- Joins the rod eye of a gas cylinder to a robot's upper arm; the eye swings on it with every move of the arm.
- All positions are measured from the outer face of the arm's boss, inward.
- Boss: ductile iron, bore 45 mm, about 65 mm deep. A radial M12 thread meets the bore at 18 mm and is free for locking.
- Rod eye: sealed roller bearing, bore 40 mm, from 70 to 116 mm. Its inner ring must neither turn nor drift.
- The cylinder pulls 30 kN at 93 mm, so the pin overhangs the boss.
- Fitters must be able to draw it from outside, with no access to its inner end except for pliers.
- Yearly need: 300.

The pin is an overhung beam, so I turn it from tempered 42CrMo4. The smaller diameter at the shoulder governs: 30,000 × (93 − 70) / (π × 40³ / 32) = 110 MPa.

The 45 mm shank has 0.03 mm of play in the boss and slips in by hand. The 40 mm neck is ground 0.012 mm oversize, so it grips the bearing ring. The ring sits between the shoulder at 70 mm and a circlip groove at 116 mm.

A groove 9 mm wide and 4 deep runs right round the shank at 18 mm, for a dog-point screw in the M12 thread. Being a full ring it needs no clocking, and it lies where the pin is hardly bent.

A 56 mm head stops the pin at the boss's outer face. An M12 thread in the head takes a puller.

The model, in build123d:

```python
"""Lever pin. z = 0 is the outer face of the arm's boss and z points outward, so depths into the boss are negative."""

import math
from collections import namedtuple
from build123d import *

X, Y, Z = Vector(1, 0, 0), Vector(0, 1, 0), Vector(0, 0, 1)
Holes = namedtuple("Holes", "points out d depth kind pitch", defaults=["drill", 0])  # kind: drill, ream, dowel, notch, tap, tap through, spot; pitch: of a fine thread
LEAD_IN = 0.5
Seat = namedtuple("Seat", "at out d height void mouth keep lead", defaults=[0, 0, 0, (LEAD_IN, 45)])
Flat = namedtuple("Flat", "at out length width height")
Groove = namedtuple("Groove", "at out radius half width height")  # a slot on an arc, half degrees to each side of x
Steps = namedtuple("Steps", "start outer inner lead grooves", defaults=[(), (LEAD_IN, 45), ()])


def facing(at, out):
    """The place at a point whose z axis is out."""
    return Plane(at, x_dir=Y if abs(out.X) > 0.999 else X - out * out.X, z_dir=out).location


def polar(radius, angle, z=0):
    return Vector(radius * math.cos(math.radians(angle)), radius * math.sin(math.radians(angle)), z)


def circlip_groove(d, face):
    """It ends at the face that the circlip holds."""
    root, _, width = SHAFT_CLIP[d]
    return root, face - width, face


PITCH = {3: 0.5, 4: 0.7, 5: 0.8, 6: 1, 8: 1.25, 10: 1.5, 12: 1.75, 16: 2, 20: 2.5, 24: 3, 30: 1.5}  # M30 is a fine thread
K5 = 0.012
SHAFT_CLIP = {40: (37.5, 1.75, 1.85), 50: (47, 2, 2.15)}  # DIN 471: the groove's root, the ring's thickness, the groove's width
LOCK_GROOVE = (9, 4)
PIN_D = 45
ROD_EYE_D = 40
ROD_EYE_W = 44
PIN_PLAY = 0.03
LEVER_LOCK = -18
LEVER_SHOULDER = -70
LEVER_CLIP = LEVER_SHOULDER - ROD_EYE_W - 2


def spun(profile, place=Pos()):
    """A profile of (radius, z) or (radius, z, fillet), revolved about the z axis of a place."""
    with BuildPart() as part:
        revolve(Plane.XZ * outline(profile), Axis.Z)
    return place * part.part


def outline(points):
    """A polygon of (x, y) or (x, y, corner radius)."""
    area = sum(a[0] * b[1] - a[1] * b[0] for a, b in zip(points, [*points[1:], points[0]]))
    with BuildSketch() as sketch:
        Polygon(*[p[:2] for p in points[::1 if area > 0 else -1]], align=None)
        for x, y, radius in (p for p in points if len(p) == 3):
            fillet(sketch.vertices().sort_by_distance((x, y, 0))[0], radius)
    return sketch.sketch


def oblong(width, height, radius=0, at=(0, 0)):
    corner = (radius,) if radius else ()
    return outline([(at[0] + u * width / 2, at[1] + v * height / 2, *corner) for u, v in ((-1, -1), (1, -1), (1, 1), (-1, 1))])


def pear(x, small, large):
    """The outline round a circle of radius large at the origin and one of radius small at x, left of it."""
    angle = 90 + math.degrees(math.asin((large - small) / -x))
    far = Vector(x, 0)
    with BuildSketch() as sketch:
        with BuildLine():
            ThreePointArc(polar(large, -angle), (large, 0), polar(large, angle))
            Line(polar(large, angle), far + polar(small, angle))
            ThreePointArc(far + polar(small, angle), (x - small, 0), far + polar(small, -angle))
            Line(far + polar(small, -angle), polar(large, -angle))
        make_face()
    return sketch.sketch


def arc_slot(radius, half, width):
    with BuildSketch() as sketch:
        SlotArc(Edge.make_three_point_arc(polar(radius, -half), polar(radius, 0), polar(radius, half)), width)
    return sketch.sketch


def lead_length(lead):
    return lead[0] / math.tan(math.radians(lead[1]))


def prism(sketch, z0, z1, place=Pos()):
    with BuildPart() as part:
        extrude(Pos(0, 0, z0) * sketch, z1 - z0, Z)
    return place * part.part


def remove(*shapes):
    add(list(shapes), mode=Mode.SUBTRACT)


def machine(features):
    """Takes the machined features out of the part that is being built."""
    tools = []
    for f in features.values():
        if isinstance(f, Holes):
            r = f.d / 2
            profile = [(0, 1), (r, 1), (r, -f.depth), (0, -f.depth)]
            if f.kind == "spot":
                profile = [(0, 0), (r, 0), (r, f.depth), (0, f.depth)]
            if f.kind in ("notch", "dowel"):
                profile[3] = (0, -f.depth - 0.6 * r)
            if f.kind == "tap":
                core, floor = r - PITCH[f.d] / 2, -f.depth - 2 * PITCH[f.d]
                profile[3:] = [(core, -f.depth), (core, floor), (0, floor - core * math.tan(math.radians(20)))]
            tool = spun(profile)
            tools += [facing(p, f.out or Vector(p.X, p.Y).normalized()) * tool for p in f.points]
        elif isinstance(f, Seat):
            r, inner = f.d / 2, f.keep / 2
            wall = [(r, f.mouth - lead_length(f.lead)), (r + f.lead[0], f.mouth), (inner, f.mouth)] if f.mouth else [(r, f.height), (inner, f.height)]
            tools.append(spun([(inner, 0), (r, 0), *wall], facing(f.at, f.out)))
        elif isinstance(f, Flat):
            tools.append(prism(oblong(f.length, f.width, 10), 0, f.height, facing(f.at, f.out)))
        elif isinstance(f, Groove):
            tools.append(prism(arc_slot(f.radius, f.half, f.width), 0, f.height, facing(f.at, f.out)))
        else:
            a, b = Vector(f.a), Vector(f.b)
            tools.append(prism(pear(-(b - a).length, f.width / 2, f.width / 2), 0, f.height, Plane(b, b - a, f.out).location))
    if tools:
        remove(*tools)


def contour(start, steps, side, lead=(LEAD_IN, 45)):
    """(radius, z) along a stepped outside (side 1) or bore (side -1), with a lead-in at each open corner."""
    points = []
    for k, (d, end) in enumerate(steps):
        begin, r = steps[k - 1][1] if k else start, d / 2
        first, last = (d and (not 0 <= n < len(steps) or side * (d - steps[n][0]) > 2 * LEAD_IN) for n in (k - 1, k + 1))
        entry = (LEAD_IN, 45) if k else lead
        points += [(r - side * entry[0], begin), (r, begin + lead_length(entry))] if first else [(r, begin)]
        points += [(r, end - LEAD_IN), (r - side * LEAD_IN, end)] if last else [(r, end)]
    return points


def lock_groove(d, z):
    width, depth = LOCK_GROOVE
    return d - 2 * depth, z - width / 2, z + width / 2


LEVER_PIN = Steps(LEVER_CLIP - 6, [(ROD_EYE_D + K5, LEVER_SHOULDER), (PIN_D - PIN_PLAY, 0), (56, 6)], grooves=[circlip_groove(ROD_EYE_D, LEVER_CLIP), lock_groove(PIN_D, LEVER_LOCK)])


def pin_holes(pin):
    return {"puller thread": Holes([Z * pin.outer[-1][1]], Z, 12, 18, "tap")}


def ring(bore, outside, z0, z1):
    return spun([(bore / 2, z0), (outside / 2, z0), (outside / 2, z1), (bore / 2, z1)])


steps = LEVER_PIN
features = pin_holes(LEVER_PIN)

bore = contour(steps.start, steps.inner or [(0, steps.outer[-1][1])], -1)
with BuildPart() as part:
    add(spun(contour(steps.start, steps.outer, 1, steps.lead) + bore[::-1]))
    for root, z0, z1 in steps.grooves:
        remove(ring(root, 2 * root, z0, z1))
    machine(features)

result = part.part
```
